- Latches a control cabinet's door and pulls it on to its foam seal, which must be squeezed by 7 mm.
- Sits on the 8 mm square end of a quarter-turn handle, held by an M5 screw and a 15 mm washer.
- Datum: the handle's axis, and the inner face of the cabinet's side flange with the door shut.
- The flange is 2 thick, and its free edge is 17 from the axis. The cabinet wall stands 40 from it.
- On the other side, the door's stiffener stands 25 from the axis, at the cam's depth.
- With the handle open, the cam must pass the flange freely.
- Opened daily, by hand.
- 40 a year.

While the seal still holds the door 7 out, a flat cam would pass 2 in front of the flange and never get behind it. So the wing has a ramp: its leading 13 mm is bent back by 30 degrees, which sets its tip 7 behind the flat. Turning the handle slides the ramp under the flange first and draws the door in; the flat then holds it.

- Reach: the wing extends 32 from the axis and grips 15 of the flange. Its farthest corner swings at 38, inside the wall at 40.
- Open: a quarter turn brings the ramp's end towards the flange at 13 from the axis, 4 clear of its edge. On the way, the heel's rounded corner swings at 21, inside the stiffener at 25.
- The 8.3 square hole fits over the handle's end.

The cam is laser-cut from 3 mm S235 with one bend. Only the wing is bent, so the hub stays flat under its washer. Zinc plating suits a sliding surface better than paint.

The model, in OpenSCAD:

```openscad
/*
Lock cam. Its bent wing meets the side's flange first, and draws the door 7 onto its seal.

Drawn latched: Z is the handle's axis and points out of the cabinet, the flange lies toward -X, and its inner face is at Z = 3.
*/

$fn = 96;
eps = 0.01;

CAM_T = 3;

CAM_TIP = -32;
CAM_HEEL = -20;
CAM_RAMP = 13;
CAM_RAMP_ANGLE = 30;

HUB_SIDE = 10;
HUB_R = 5;
WING_END = -13;
SPINDLE = 8.3;

// The section of a sheet that runs from x = start to a bend at the origin, then slopes down.
// The bend has inside radius r.
module folded(start, ramp, angle, t, r) {
    centre = [-r * tan(angle / 2), -r];
    steps = ceil($fn * angle / 360);
    end = ramp * [cos(angle), -sin(angle)];

    function bend(radius, i) =
        let (a = 90 - angle * i / steps)
        centre + radius * [cos(a), sin(a)];

    polygon(concat(
        [[start, 0], [start, t]],
        [for (i = [0 : steps]) bend(r + t, i)],
        [end + t * [sin(angle), cos(angle)], end],
        [for (i = [steps : -1 : 0]) bend(r, i)]
    ));
}

module hub() {
    difference() {
        union() {
            hull() {
                for (p = [[1, CAM_HEEL + HUB_R], [1, HUB_SIDE - HUB_R], [-1, HUB_SIDE - HUB_R]])
                    translate([p[0] * (HUB_SIDE - HUB_R), p[1]])
                        circle(HUB_R);
                translate([-HUB_SIDE, CAM_HEEL])
                    square(HUB_R);
            }
            // neck, running slightly into the wing
            translate([WING_END - eps, CAM_HEEL])
                square([-WING_END + eps, -4 - CAM_HEEL]);
        }
        square(SPINDLE, center = true);
    }
}

module wing() {
    translate([CAM_TIP, 0, 0])
        rotate([90, 0, 90])
            linear_extrude(WING_END - CAM_TIP)
                folded(CAM_HEEL, CAM_RAMP, CAM_RAMP_ANGLE, CAM_T, CAM_T);
}

union() {
    linear_extrude(CAM_T)
        hub();
    wing();
}
```
